At each end of a parcel cabinet a cross member lies under the 2 mm steel floor. Distances are from the cabinet's centreline. Two bearers, which rest on the chassis, meet its inner side at ±210. Two floor ribs meet it at ±125, each bringing down up to 740 N when the whole 200 kg load stands at this end. The corner uprights, 25 mm square, stand on the floor above its ends at ±266.5, with about 150 N each. The floor's sides are folded down, with inner faces at ±280 and an inside radius of 2. Below, a laser scanner needs a free view from 20 mm under the floor's underside. All of it is joined for good and coated together. 120 a year.

The rail works as a short beam between the bearers. Each rib presses 85 mm inside its bearer, so the moment is 740 × 85 = 63 N m.

With only 20 mm of height, I lay a rectangular tube flat: 30 × 20 × 2 mm in S235, with a section modulus of about 1,050 mm³, its round corners counted. That gives 60 MPa, so standard tube is enough, and its flat sides weld easily to ribs, bearers and floor. The closed section also resists twisting, since ribs and bearers all hang on one side of it.

It is sawn to 556 mm and needs no holes. Each end stops at 278, just where the floor's fold begins to curve, so the tube lies flat against the sheet and still reaches under nearly the whole foot of the upright.

The model, in CadQuery:

```python
"""Floor rail."""

import cadquery as cq

CAB_Y = 280
BEARER = (30, 20, 2, 3)


def tube(section, length):
    """Square or rectangular tube along x."""
    w, h, wall, r = section
    outer = cq.Workplane("XY").box(length, w, h).edges("|X").fillet(r)
    bore = (
        cq.Workplane("XY")
        .box(length, w - 2 * wall, h - 2 * wall)
        .edges("|X")
        .fillet(r - wall)
    )
    return outer.cut(bore)


FLOOR_RAIL_L = 2 * CAB_Y - 4

result = tube(BEARER, FLOOR_RAIL_L)
```
